We need a cover for the electrics case inside an outdoor show figure. The case is an open-topped steel box, 300 by 370 mm outside and 101.5 mm high. It stands under a service hatch, so condensation and the odd drip fall on it from above.

Four pillars with M5 threads end level with the case's rim, at ±135 mm across and ±130 mm along from its centre. Ventilation slots in the walls reach up to 73 mm above the case's bottom, and cable glands up to 77 mm; don't cover either. There is 40 mm of free height above the rim.

The case holds 230 V, so the cover needs its own earth wire, on an M4 screw 30 mm to the left of centre and 100 mm forward. A fitter takes it off with one hex key. 20 a year.

Drips call for a lid that overlaps the case. It is a shallow tray turned upside down, bent from 1.5 mm DC01 sheet.

Inside it is 1.5 mm larger than the case on every side, which allows for powder coat and for bends that are a little off. That makes it 306 × 376 mm outside. The skirts are 18 mm deep. With the top 103 mm above the case's bottom, they end at 85 mm, 8 mm above the glands and 12 mm above the slots, so air still gets out.

Each skirt stops 4.5 mm short of the corners. The four bends then don't run into each other, and no corner needs welding.

Four 5.5 mm holes match the pillars. A 4.5 mm hole takes the earth screw, because powder-coated sheet on the pillars is no reliable earth. Coat under the earth wire's 8 mm ring tag would insulate the lid just as well, so a 12 mm circle round this hole is masked on the inside before coating. The tag is clamped on bare steel, and a little grease keeps rust away. Laser and brake need no tooling for 20 lids a year.

The model, in build123d:

```python
"""Case lid."""

import math
from dataclasses import dataclass
from itertools import pairwise
from build123d import *

LEFT, RIGHT = FRONT, REAR = OUTER, INNER = SIDES = -1, 1  # of the animal, and of the halves of a limb
HIP_Z, SPINE_SLOPE = 1275, 17
HIP_Y = {LEFT: -25, RIGHT: 25}
LEFT_HIP_X, LEFT_KNEE, LEFT_HEEL = -125, (-293, -70, 1018), (-268, -500, 755)
RIGHT_LEG_LEAN = 13
BEARER_Y = (635, 895)
CLEAR = {3: 3.4, 4: 4.5, 5: 5.5, 6: 6.6, 10: 11}
CASE_AT, CASE_SIZE, CASE_T, LID_SKIRT, LID_GAP = (-850, 765), (300, 370, 101.5), 1.5, 18, 1.5
PILLARS = [(x, y - CASE_AT[1]) for x in (-135, 135) for y in BEARER_Y]
LID_EARTH_AT = (-30, 100)
TRUNK = [  # from the tail's tip over rump and shoulders to the neck; edges are back and belly
    (-253, 1047, -247, 1043, 4, 0.5, 2), (-243, 1113, -204, 1088, 25, 0.5, 2), (-222, 1185, -152, 1138, 48, 0.5, 2),
    (-188, 1262, -88, 1178, 76, 0.5, 2), (-132, 1345, -25, 1178, 106, 0.5, 2.1), (-45, 1412, 60, 1165, 136, 0.5, 2.2),
    (62, 1466, 165, 1160, 168, 0.5, 2.2), (172, 1516, 290, 1160, 214, 0.48, 2.1), (270, 1558, 430, 1180, 252, 0.47, 2),
    (345, 1584, 560, 1228, 258, 0.47, 2), (402, 1594, 660, 1305, 222, 0.48, 2), (440, 1593, 700, 1400, 172, 0.49, 2),
    (457, 1588, 688, 1470, 128, 0.5, 2), (468, 1596, 682, 1509, 116, 0.5, 2)]
LEG = {
    LEFT: [(-110, 0, 0, 70, 60, 60), (-45, 8, 0, 104, 90, 90), (40, 12, 0, 114, 98, 98), (145, 16, -4, 96, 82, 82), (240, 6, -22, 76, 68, 68),
           (312, -45, -48, 68, 64, 64), (376, -140, -58, 82, 82, 82), (436, -238, -59, 72, 72, 72), (488, -322, -59, 52, 53, 53),
           (520, -374, -52, 49, 50, 50), (568, -428, -34, 66, 60, 60), (635, -456, -20, 66, 64, 64), (705, -478, -16, 84, 76, 76), (810, -500, -12, 98, 84, 84)],
    RIGHT: [(5, 10, -4, 80, 70, 70), (85, 22, -8, 116, 100, 100), (200, 6, -12, 102, 94, 94), (300, -14, -24, 84, 80, 80),
            (372, -62, -72, 84, 76, 76), (360, -168, -108, 92, 88, 88), (316, -278, -111, 85, 82, 82), (281, -370, -110, 63, 63, 63),
            (251, -458, -104, 54, 55, 55), (233, -545, -76, 74, 64, 64), (280, -612, -62, 80, 74, 74), (326, -682, -70, 102, 88, 88), (340, -735, -76, 106, 90, 90)]}
WEB_PLEATS = 0.2, 0.95, 3, 3
WEB = {
    LEFT: [[(-10, -100, 1245), (-70, -70, 1245), (-120, -50, 1240), (-170, -30, 1225)], [(-5, -160, 1180), (-85, -150, 1165), (-165, -120, 1130), (-255, -80, 1075)],
           [(0, -205, 1122), (-100, -225, 1095), (-190, -230, 1005), (-270, -225, 900)]],
    RIGHT: [[(10, -100, 1250), (90, -45, 1265), (200, -10, 1265), (310, 5, 1245)], [(5, -150, 1195), (95, -115, 1200), (205, -70, 1175), (340, -25, 1120)],
            [(0, -205, 1122), (90, -185, 1145), (190, -135, 1078), (290, -60, 985)]]}


def polar(r, degrees, about=(0, 0)):
    return about[0] + r * math.cos(math.radians(degrees)), about[1] + r * math.sin(math.radians(degrees))


def on_spine(y, x=0):
    return Vector(x, y, HIP_Z + y * math.tan(math.radians(SPINE_SLOPE)))


def left_leg_plane():
    hip = on_spine(HIP_Y[LEFT], LEFT_HIP_X)
    thigh = Vector(LEFT_KNEE) - hip
    return Plane(hip, thigh, (Vector(LEFT_HEEL) - hip).cross(thigh)).location


SIDE_VIEW = Plane.YZ.location  # x forward, y up, z to the animal's right
LEG_VIEW = {LEFT: left_leg_plane(), RIGHT: Pos(on_spine(HIP_Y[RIGHT])) * Rot(X=90 - RIGHT_LEG_LEAN)}


def point(view, *xyz):
    return (view * Pos(*xyz)).position


def local(view, world):
    return point(view.inverse(), *world)


def eased(rows, step):
    """Rows at even steps, on curves that pass through the given ones and never overshoot them."""
    gaps = [(math.dist(a[:2], b[:2]) + math.dist(a[2:4], b[2:4])) / 2 for a, b in pairwise(rows)]
    rates = [[(v - u) / h for u, v in zip(a, b)] for (a, b), h in zip(pairwise(rows), gaps)]
    slopes = [rates[0], *([2 * p * q / (p + q) if p * q > 0 else 0 for p, q in zip(a, b)] for a, b in pairwise(rates)), rates[-1]]
    count, out = max(round(sum(gaps) / step), len(rows)), []
    for i in range(count + 1):
        s, k = i * sum(gaps) / count, 0
        while k < len(gaps) - 1 and s > gaps[k]:
            s, k = s - gaps[k], k + 1
        t, h = s / gaps[k], gaps[k]
        out.append([(1 + 2 * t) * (1 - t) ** 2 * a + t * (1 - t) ** 2 * h * p + t * t * (3 - 2 * t) * b + t * t * (t - 1) * h * q
                    for a, b, p, q in zip(rows[k], rows[k + 1], slopes[k], slopes[k + 1])])
    return out


def girth(row, side):
    """The outline round a body at one row: the half above or below its plane (side 1 or -1), or all of it (side 0)."""
    a, b, up, down, mid, full = Vector(*row[:2]), Vector(*row[2:4]), *row[4:]
    widest = a + (b - a) * mid

    def spot(degrees):
        c, s = polar(1, degrees)
        r = (abs(c) ** full + abs(s) ** full) ** (-1 / full)
        return widest + ((b if c > 0 else a) - widest) * abs(c) * r + Vector(0, 0, (up if s > 0 else down) * s * r)

    if not side:
        return Wire([Edge.make_spline([spot(22.5 * k) for k in range(16)], periodic=True, parameters=list(range(17)))])
    rise = Vector(0, 0, side * (up if side > 0 else down) * math.pi / 8)
    points = [b, *(spot(side * 22.5 * k) for k in range(1, 8)), a]
    return Wire([Edge.make_spline(points, [rise, -rise], parameters=list(range(9)), scale=False), Edge.make_line(a, b)])


def body_rows(rows):
    return [(*r[:5], *r[4:]) for r in rows]


def limb_rows(rows, full=lambda row: 2):
    return [(*polar(r[3], r[2] + 90, r), *polar(r[3], r[2] - 90, r), r[4], r[5], 0.5, full(r)) for r in rows]


def sculpt(rows, side=0, step=55):
    """A smooth body through rows that are symmetric about their plane."""
    return Solid.make_loft([girth(row, side) for row in eased(body_rows(rows), step)])


def sculpt_limb(rows, side=0, step=55, full=lambda row: 2):
    """A smooth limb along its centre line."""
    return Solid.make_loft([girth(row, side) for row in eased(limb_rows(rows, full), step)])


def patch(ribs):
    """A stretched sheet through ribs of points."""
    return Face.make_surface_from_array_of_points([[Vector(p) for p in rib] for rib in ribs], tol=0.3, max_deg=3)


def seen(view, shape):
    """A shape of the product, as it lies in a view."""
    return view.inverse() * shape


def trunk_form():
    return SIDE_VIEW * sculpt(TRUNK)


def membrane_view(ribs):
    """A view that looks square at a membrane."""
    cells = [(Vector(b[k + 1]) - Vector(a[k])).cross(Vector(b[k]) - Vector(a[k + 1])) for a, b in pairwise(ribs) for k in range(3)]
    return Plane(Vector(ribs[len(ribs) // 2][1]), z_dir=sum((cell.normalized() for cell in cells), Vector())).location


def pleated(ribs, first=0, last=1, count=0, height=0):
    """Close ribs between the given ones, with creases that run along them and die out at their ends."""
    rows, close = eased([[v for p in reversed(rib) for v in p] for rib in ribs], 10), []
    for i, row in enumerate(rows):
        phase = min(max((i / (len(rows) - 1) - first) / (last - first), 0), 1)
        close.append([Vector(row[k:k + 3]) + (0, 0, height * math.sin(math.pi * count * phase) ** 2 * (k in (3, 6))) for k in (9, 6, 3, 0)])
    return close


def membrane(ribs, *limbs, pleats=()):
    """A sheet that reaches a little beyond the ribs, and its outline between the limbs, both in the membrane's view."""
    beyond = lambda row, far: [row[0] + (row[0] - row[1]) * far, *row, row[-1] + (row[-1] - row[-2]) * far]
    view = membrane_view(ribs)
    ribs = pleated([[local(view, p) for p in rib] for rib in ribs], *pleats)
    between = patch(ribs)
    for limb in limbs:
        between = max(between.cut(seen(view, limb)).faces(), key=lambda f: f.area)
    rim, runs = [edge for edge in between.outer_wire().order_edges() if edge.length > 5], []
    for edge, following in pairwise([*rim, rim[0]]):
        count, flipped = 2 + round(edge.length / 25), following.distance_to(edge @ 0) < following.distance_to(edge @ 1)
        runs.append([tuple(edge @ abs(flipped - k / count))[:2] for k in range(count)])
    edges = [Edge.make_spline([*run, following[0]]) for run, following in pairwise([*runs, runs[0]])]
    return patch([beyond(list(row), 1) for row in zip(*(beyond(rib, 0.1) for rib in ribs))]), Face(Wire(edges))


def web(side):
    return membrane(WEB[side], trunk_form(), LEG_VIEW[side] * sculpt_limb(LEG[side]), pleats=WEB_PLEATS)


@dataclass(frozen=True)
class Flange:
    """What is bent up from one edge of a flat web. Its place lies on the outer corner line, with x along that line and y away from the web."""
    place: Location
    face: Face
    angle: float = 90


@dataclass(frozen=True)
class Folding:
    """A web on z = 0 and its flanges, each drawn to the outer corner lines and bent to one inside radius."""
    web: Face
    thickness: float
    radius: float
    flanges: tuple

    def setback(self, flange):
        return (self.radius + self.thickness) * math.tan(math.radians(flange.angle / 2))

    def leaf(self, flange):
        """The flat part of a flange."""
        return flange.face.split(Plane.ZX.offset(self.setback(flange)), Keep.TOP)

    def root(self, flange):
        """The ends of its bend, along x."""
        return sorted(v.X for v in self.leaf(flange).edges().sort_by(Axis.Y)[0].vertices())

    def floor(self):
        """The flat part of the web."""
        web = self.web
        for flange in self.flanges:
            web = web.split(Plane(flange.place * Plane.ZX.offset(-self.setback(flange)).location), Keep.BOTTOM)
        return web


def tray(floor, size, walls):
    """A floor with four walls, whose corners stay open by the bends' radius."""
    places = [Rot(Z=90 * k) * Pos(0, size[(k + 1) % 2] / 2) for k in range(4)]
    return Folding(floor, CASE_T, CASE_T, tuple(Flange(place, wall) for place, wall in zip(places, walls)))


def lid_folding():
    size = [side + 2 * (CASE_T + LID_GAP) for side in CASE_SIZE[:2]]
    with BuildSketch(mode=Mode.PRIVATE) as top:
        Rectangle(*size)
        with Locations(*PILLARS):
            Circle(CLEAR[5] / 2, mode=Mode.SUBTRACT)
        with Locations((LID_EARTH_AT[0], -LID_EARTH_AT[1])):  # the lid is made upside down
            Circle(CLEAR[4] / 2, mode=Mode.SUBTRACT)  # for the earth screw; on the inside, a 12 mm circle round it is masked from the coat
    skirts = [Rectangle(size[k % 2] - 6 * CASE_T, LID_SKIRT, align=(Align.CENTER, Align.MIN), mode=Mode.PRIVATE).face() for k in range(4)]
    return tray(top.face(), size, skirts)


folding = lid_folding()

t = folding.thickness
with BuildPart() as piece:
    extrude(folding.floor(), amount=t, dir=(0, 0, 1))
    for flange in folding.flanges:
        back, (x0, x1) = folding.setback(flange), folding.root(flange)
        section = Face(Wire.make_polygon([(x0, -back, 0), (x1, -back, 0), (x1, -back, t), (x0, -back, t)]))
        add(flange.place * Solid.revolve(section, flange.angle, Axis((0, -back, folding.radius + t), (1, 0, 0))))
        add(flange.place * Rot(X=flange.angle) * Solid.extrude(folding.leaf(flange), (0, 0, t)))

result = piece.part
```
